The long arm of a palletizing robot wears a sheet-steel cover, 354 mm wide outside, and this is its removable top. It rests on two inward flanges, 30 mm wide, that run along the side walls. Measured from the cover's rear edge, M5 threads lie in both flanges at 45 mm and then every 284 mm, six to a side, 159 mm from the middle line. The cover's fixed nose begins at 1,514 mm, with its top 1.5 mm above the flanges. There are motors beneath, which reach to 28 mm below the flanges. No one leans on it. 200 a year, in dusty halls.

Since the nose stands 1.5 mm above the flanges, a lid of 1.5 mm sheet finishes flush with it. It is DC01, laser-cut and painted orange like the rest of the cover.

The lid stays flat, without folds. Between the flanges it spans 294 mm and sags only about 0.2 mm under its own weight, and with no edges turned down it can't reach the motors. It is 351 mm wide, 1.5 mm inside each outer face, and 1,513 mm long, which leaves 1 mm to the nose. Twelve 5.5 mm holes take M5 screws. At 6.3 kg, one fitter lifts it off.

The model, in CadQuery:

```python
"""Cover lid. The cover's rear edge lies at y = 355, its middle line at x = 0, and the flanges' top at z = 0."""

import cadquery as cq

COVER_T = 1.5
COVER_W = 354
COVER_Y = 355
LID_END = 1868
LID_SCREW_X, LID_SCREW_YS = 159, [400 + 284 * k for k in range(6)]
CLEAR = {4: 4.5, 5: 5.5, 6: 6.6, 8: 9, 10: 11, 12: 13.5, 16: 17.5, 20: 22}


def lid_screws():
    return [(x, y) for x in (-LID_SCREW_X, LID_SCREW_X) for y in LID_SCREW_YS]


lid = (
    cq.Workplane("XY", origin=(0, COVER_Y, 0))
    .box(COVER_W - 2 * COVER_T, LID_END - COVER_Y, COVER_T, centered=(True, False, False))
    .edges("|Z")
    .fillet(2)
    .faces(">Z")
    .workplane(origin=(0, 0, 0))
    .pushPoints(lid_screws())
    .hole(CLEAR[5])
)

result = lid
```
